- Cross wall between the mast and the drive compartment of a pallet stacker.
- Datum: middle of its lower edge, on the base plate; y across, z up.
- Two mast posts stand against its rear face at y ±185 to ±235. A crossmember between them starts at z 860.
- A chain bracket joins the rear face at z 780 to 795, with gussets at y ±50 reaching down to z 560. Two lift chains pull it up with 13.7 kN together at worst, 58 mm from the wall.
- A plate of controllers hangs on the front by M6 screws at (-175, 552), (30, 552), (-218, 720) and (218, 720).
- To let through: a cable gland M12 x 1.5 at (0, 835), a 20 mm cable bush at (-40, 115), and a 12 mm hose that crosses at 45° at (-115, 130).
- Indoor use. Yearly need: 150.

This wall ties the posts together and takes the chains' reaction. A flat laser-cut plate of S355, 10 mm thick, does both and welds directly to its neighbours.

It is 470 wide, to the posts' outer faces, so each post can be welded along the plate's full height. It is 860 high and ends where the crossmember begins.

The chains put 13.7 kN × 58 mm = 0.8 kN m into it. Over the gussets' 220 mm that becomes a push and pull of about 3.6 kN, instead of a peak at the bracket's thin edge.

The hose gets a window of 65 x 32 with 15 mm corners, because at 45° it needs more width than its diameter and must not rub. The gland and the controller plate screw into threads in the wall itself, so no nuts are needed on the mast side. These are tapped after welding, which keeps spatter and distortion out of them.

The part in CadQuery (millimetres):

```python
"""Bulkhead."""

import cadquery as cq

POST_OUT = 235
BASE_Z = (80, 100)
BULK_T = 10
BULK_TOP = 960
SHEAVE_LEAD = 935
PORT_Z = 230
PLATE_SCREWS = [(-175, 652), (30, 652), (-218, 820), (218, 820)]
HEIGHT_LEAD = (-40, 215)


def moved(spots, by):
    return [(u + by[0], v + by[1]) for u, v in spots]


def window(u, v, r):
    return (
        cq.Workplane("YZ")
        .moveTo((u[0] + u[1]) / 2, (v[0] + v[1]) / 2)
        .rect(u[1] - u[0], v[1] - v[0])
        .extrude(BULK_T)
        .edges("|X")
        .fillet(r)
    )


up = (0, -BASE_Z[1])
plate = (
    cq.Workplane("YZ")
    .moveTo(0, (BULK_TOP - BASE_Z[1]) / 2)
    .rect(2 * POST_OUT, BULK_TOP - BASE_Z[1])
    .pushPoints(moved(PLATE_SCREWS, up))
    .circle(6 / 2)
    .pushPoints([(0, SHEAVE_LEAD - BASE_Z[1])])
    .circle(12 / 2)  # gland of the carriage's cable
    .pushPoints([(HEIGHT_LEAD[0], HEIGHT_LEAD[1] - BASE_Z[1])])
    .circle(20 / 2)
    .extrude(BULK_T)
    .cut(window((-150, -85), (PORT_Z - BASE_Z[1] - 16, PORT_Z - BASE_Z[1] + 16), 15))  # hose
)

result = plate
```
